To stop a sliding rod from twisting, a small wheel runs along each of two hardened steel tracks, 7.00 mm wide. It turns on a 3.99 mm hardened pin that stands out from the rod. Measured from the rod's axis, the wheel has room between the rod's surface at 8.0 mm and the pin's head at 12.2 mm; the track's flanks begin at 8.8 mm and run on past 13 mm. The twist presses it on one flank with 198 N while the rod moves 40 mm at 200 mm/s, in grease. Wheel and track may add no more than 0.01 mm of play, and wheel and pin no more than another 0.01 mm. With two in each unit, 2,000 are needed a year.

A plain ring fits this room, with grease in its bore. It is 6.99 mm outside and 4.00 mm inside, which uses exactly the 0.01 mm allowed at the track and at the pin.

The width is 4 mm, leaving 0.2 mm of end play between rod and head. With 0.3 mm chamfers, about 3 mm of it meets the flank. On that line 198 N gives a contact pressure near 840 MPa, which soft steel would not bear for long. The ring is 100Cr6, turned from bar, hardened through to 60 HRC, then ground outside and inside. Grinding after hardening is what makes the two small clearances possible. The chamfers at both ends of outside and bore keep sharp edges off the track and ease the ring onto its pin.

CAD program (CadQuery, mm):

```python
"""Roller. It turns about x. Its end at x = 0 faces the rod, 8.1 mm from the rod's axis, and -x points outward."""

import cadquery as cq

SMALL_EDGE = 0.3
SLOT_W, ROLLER_PLAY = 7, 0.01  # matched by grinding, in the track and on the pin: 0.06 degrees of twist either way
ROLLER_W = 4
PIN_D = 4


def ring_outline(d, length, edge, x=0):
    """A plain outside (edge > 0) or bore (edge < 0) with a chamfer at each end."""
    return [(x, d - 2 * edge), (x - abs(edge), d), (x + abs(edge) - length, d), (x - length, d - 2 * edge)]


ROLLER_OUTLINE = ring_outline(SLOT_W - ROLLER_PLAY, ROLLER_W, SMALL_EDGE)
ROLLER_BORE = ring_outline(PIN_D, ROLLER_W, -SMALL_EDGE)

result = (
    cq.Workplane("XY")
    .polyline([(x, d / 2) for x, d in ROLLER_OUTLINE + ROLLER_BORE[::-1]])
    .close()
    .revolve(360, (0, 0, 0), (1, 0, 0))
)
```
